Between the shoulder and elbow of a robot arm that carries 5 kg, this link spans 254 mm from the shoulder of one end flange to that of the other, and it must be stiff, since any bend here is magnified at the tool. Each flange offers a Ø75.94 stub 30 mm long, with four M3 threads at 45°, 8 mm from its shoulder, that fix the link's turn; the flange's own screw heads stand round the stub and leave a circle of 92.5 mm free. The peak bending moment is 200 N m, a cable with a 14-pin plug pair has to fit inside, the arm's surface is wiped down and splashed, and 600 are needed a year.

Stiffness decides, so I go close to the room there is: Ø86 with a 6 mm wall, in 6061 tube. Compared with Ø60 × 3 it bends 5.5 times less, and the 74 mm bore takes the plug pair easily.

Each end is bored to Ø76 for 31 mm, 1 mm deeper than the stub, so the tube's end lands on the flange's shoulder and sets the length. The 0.06 mm of play on diameter is for adhesive. The wall is 5 mm there, and even with the screw holes taken off, 200 N m gives under 10 MPa.

Four countersunk M3 holes at each end clock the tube while the glue sets, and their heads lie just under the surface. The tube is sawn, turned at the ends, drilled and painted.

The part in FreeCAD (millimetres):

```python
"""Upper arm tube."""

import math
import FreeCAD as App
import Part
from FreeCAD import Vector

UPPER_ARM = 408
LEAD, EDGE = 0.5, 0.3  # lead-in chamfer, broken edge
CLEAR = {2.5: 2.9, 3: 3.4, 4: 4.5, 5: 5.5}
BRANCH_X = 70
UPPER_D = 86
UPPER_WALL = 6
UPPER_SEAT = 76
PLATE_THICK = 7
LAP_LENGTH = 30
UPPER_LENGTH = UPPER_ARM - 2 * (BRANCH_X + PLATE_THICK)
LAP_SCREW_Z = 8
LAP_ANGLES = (45, 135, 225, 315)
SINK_D = 7


def around(r, angle, z=0):
    return Vector(r * math.cos(math.radians(angle)), r * math.sin(math.radians(angle)), z)


def radial(r, angle, z):
    """A place on a round face, with its z pointing outward."""
    return App.Placement(around(r, angle, z), App.Rotation(Vector(0, 0, 1), around(1, angle)))


def revolved(corners):
    """A solid of revolution about Z, from the (radius, z) corners of its half section."""
    points = [Vector(r, 0, z) for r, z in corners]
    face = Part.Face(Part.makePolygon(points + points[:1]))
    return face.revolve(Vector(0, 0, 0), Vector(0, 0, 1), 360)


def sunk_hole():
    """Through a tube's wall, for ISO 10642 M3."""
    r = CLEAR[3] / 2
    return revolved([(0, -8), (r, -8), (r, r - SINK_D / 2), (SINK_D / 2 + 1, 1), (0, 1)])


def upper_tube_outline():
    """A tube with a bored seat at each end."""
    depth = LAP_LENGTH + 1
    end = [
        (UPPER_D / 2 - UPPER_WALL, depth),
        (UPPER_SEAT / 2, depth),
        (UPPER_SEAT / 2, LEAD),
        (UPPER_SEAT / 2 + LEAD, 0),
        (UPPER_D / 2 - EDGE, 0),
        (UPPER_D / 2, EDGE),
    ]
    return end + [(r, UPPER_LENGTH - z) for r, z in end[::-1]]


tube = revolved(upper_tube_outline())
hole = sunk_hole()
holes = [
    hole.transformed(radial(UPPER_D / 2, a, z).toMatrix())
    for z in (LAP_SCREW_Z, UPPER_LENGTH - LAP_SCREW_Z)
    for a in LAP_ANGLES
]

result = tube.cut(holes)
Part.show(result)
```
